At each end of a servo motor's rotor we need a disc that closes off the magnets and gives the balancing machine somewhere to add weight. It goes on an 18.04 mm shaft seat, against a laminated steel core 31.5 mm across with magnets round it out to 36.5 mm. The finished rotor must pass through a 38 mm stator bore and runs at up to 8,000 rpm. The disc must not lead the magnets' flux round their ends. Two per motor, so 40,000 a year.

Steel would short the magnets' ends, so the disc is brass, which is also heavy and blanks cleanly. It is stamped from 2.5 mm strip, and the bore is then reamed to 18 H7, because a blanked edge is too rough and tapered for a press fit on the 18.04 mm seat. Tumbling takes the burrs off.

At 36 mm across it covers nearly the whole end of each magnet, stays inside their outer diameter and passes the stator's bore with 1 mm to spare all round.

Ten 3.5 mm holes on a 27 mm circle take balancing putty. They end 15.25 mm from the axis, inside the core's rim at 15.75 mm, so the core closes each hole from behind and makes it a pocket. The putty is held outward by the hole's wall, not just by its own grip, and weight can be added every 36 degrees without drilling into the rotor.

CAD program (CadQuery, mm):

```python
"""Balance disc."""

import cadquery as cq

CORE_BORE = 18
POLES = 10
DISC_D, DISC_T, DISC_HOLE, DISC_CIRCLE = 36, 2.5, 3.5, 27

result = (
    cq.Workplane("XY")
    .circle(DISC_D / 2)
    .circle(CORE_BORE / 2)
    .polarArray(DISC_CIRCLE / 2, 0, 360, POLES)
    .circle(DISC_HOLE / 2)  # they take the balancing putty
    .extrude(DISC_T)
)
```
